While a 260 kg robot is being moved, its transport gear bears on two round seats on the column, so that the casting itself isn't worn. Design that seat. It stands on a milled iron pad about 48 mm across, with some 24 mm of iron behind the pad's middle; the two pads lie in one plane, 130 mm apart. Each seat carries half the weight across its axis, 1.3 kN, or 2.6 kN with jolts. It stays on the robot in a damp, dusty booth and must be replaceable when worn. 800 are needed a year.

A plain turned ring does this: C45, Ø42 x 8 mm, inside the pad's 48 mm, zinc-plated against the damp. Pressure on its side, on the 6 mm between the chamfers, is low, 2,600 / (42 x 6) = 10 MPa.

One M10 screw through the middle holds it by friction. At a coefficient of 0.15, 2.6 kN needs 17 kN of clamping. The head bears on a 2 mm web, on a narrow ring outside the hole's chamfer, which sets a limit to the tightening torque. A recess of Ø20 x 6 mm surrounds the lower part of the head; the top 4 mm stand proud. Outer edges have 1 mm chamfers, so that the transport gear slides on without catching.

The model, in OpenSCAD:

```openscad
// Transport bush.

$fn = 96;

d = 42;
height = 8;
edge = 1;

clear = 11;  // M10 clearance
floor_z = 2;
clear_edge = min(edge, floor_z * 0.4);

recess_d = 20;

// The outside and the bore as (r, z) points, with chamfered edges.
outside = [
    [d / 2 - edge, 0],
    [d / 2, edge],
    [d / 2, height - edge],
    [d / 2 - edge, height]
];

inside = [
    [recess_d / 2 + edge, height],
    [recess_d / 2, height - edge],
    [recess_d / 2, floor_z],
    [clear / 2 + clear_edge, floor_z],
    [clear / 2, floor_z - clear_edge],
    [clear / 2, clear_edge],
    [clear / 2 + clear_edge, 0]
];

rotate_extrude()
    polygon(concat(outside, inside));
```
